This lid closes the connector box behind a welding robot's base and carries the plugs from the control cabinet: a power socket with an insert of 34 × 84 mm and four M4 screws spaced 32 × 103, a data socket with an M20 thread, and an M8 earth stud. Seen from inside, from the lid's middle (x right, y up), they sit at (-58, 8), (-8, 52) and (36, 84). The box opposite measures 240 × 205 mm and has a sponge seal on its rim; four M6 posts at (±102, ±82.5) end 68.5 mm beyond the plane where the lid's rim must stop, and the whole has to keep out dust and splashes to IP54, 2,000 times a year.

The lid has to be deep, stiff enough for a heavy plug, and conductive for the earth stud. I make it as a tray of 1.5 mm DC01, laser-cut and folded up on four sides, because 2,000 a year don't repay a drawing die.

It is 240 × 205 mm, like the box, and 70 mm deep: 68.5 to the post ends plus the sheet. So the floor lands on the posts just as the rim reaches its place on the seal, and tightening the screws can't crush the sponge further.

The sides meet corner to corner with about 0.4 mm between them. In the lowest 4.5 mm, where the bends need relief, each corner opens to about 2.1 mm. A seam sealer closes both, and has to fill the wider holes right through to keep IP54. All openings are in the floor and are cut with the blank: 35 × 86 mm for the power insert, 20.4 for the data socket, 9 for the earth stud, 4.5 for the power socket's screws, and 6.6 for the post screws. Black paint protects the steel, and is kept off round the earth stud.

The model, in CadQuery:

```python
"""Box lid."""

import math

import cadquery as cq

CLEAR = {3: 3.4, 4: 4.5, 5: 5.5, 6: 6.6, 8: 9, 10: 11, 12: 13.5}  # ISO 273
BASE_REAR = -235
TUNNEL_HALF = 120
BOX_SEAM, BOX_REAR, BOX_LOW, BOX_TOP, BOX_T = -290, -360, 5, 210, 1.5
BOX_POSTS = [(BASE_REAR, y, z) for y in (-102, 102) for z in (25, 190)]


def bend(t, leg, out):
    """Section of a square bend of radius t and its leg; the outer faces lie on x = out and z = 0."""
    u, v, c = out - 2 * t, 2 * t, math.sqrt(0.5)
    return (
        cq.Workplane("XZ")
        .moveTo(u, 0)
        .threePointArc((u + 2 * t * c, v - 2 * t * c), (out, v))
        .lineTo(out, leg)
        .lineTo(out - t, leg)
        .lineTo(out - t, v)
        .threePointArc((u + t * c, v - t * c), (u, t))
        .close()
    )


BOX_HALF = (TUNNEL_HALF, (BOX_TOP - BOX_LOW) / 2)
BOX_MID = (BOX_TOP + BOX_LOW) / 2
POST_HOLES = [(y, z - BOX_MID) for _, y, z in BOX_POSTS]
POWER_AT = (-58, 8)
DATA_AT = (-8, 52)
EARTH_AT = (36, 84)
POWER_HOLES = [(POWER_AT[0] + u, POWER_AT[1] + v) for u in (-16, 16) for v in (-51.5, 51.5)]  # bulkhead housing, size 16 B


def pan_floor():
    width, height = (2 * (half - 2 * BOX_T) for half in BOX_HALF)
    return cq.Workplane("XY").rect(width, height).extrude(BOX_T)


def lid_floor():
    power = (
        cq.Workplane("XY")
        .center(*POWER_AT)
        .rect(35, 86)
        .extrude(BOX_T)
        .edges("|Z")
        .fillet(2)
    )
    return (
        pan_floor()
        .cut(power)
        .pushPoints(POST_HOLES).circle(CLEAR[6] / 2).cutBlind(BOX_T)
        .pushPoints([EARTH_AT]).circle(CLEAR[8] / 2).cutBlind(BOX_T)
        .pushPoints(POWER_HOLES).circle(CLEAR[4] / 2).cutBlind(BOX_T)
        .pushPoints([DATA_AT]).circle(20.4 / 2).cutBlind(BOX_T)
    )


def fold_pan(floor, depth):
    """A floor with four sides folded up, corner to corner; the seam sealer in the corners is not drawn"""
    pan = floor
    for k in range(4):
        out, half = BOX_HALF[k % 2], BOX_HALF[1 - k % 2]
        wall = (
            cq.Workplane("XY")
            .box(BOX_T, 2 * (half - BOX_T - 0.3), depth - 3 * BOX_T, centered=(False, True, False))
            .translate((out - BOX_T, 0, 3 * BOX_T))
        )
        side = bend(BOX_T, depth, out).extrude(half - 2 * BOX_T, both=True).union(wall)
        pan = pan.union(side.rotate((0, 0, 0), (0, 0, 1), 90 * k))
    return pan


result = fold_pan(lid_floor(), BOX_SEAM - BOX_REAR)
```
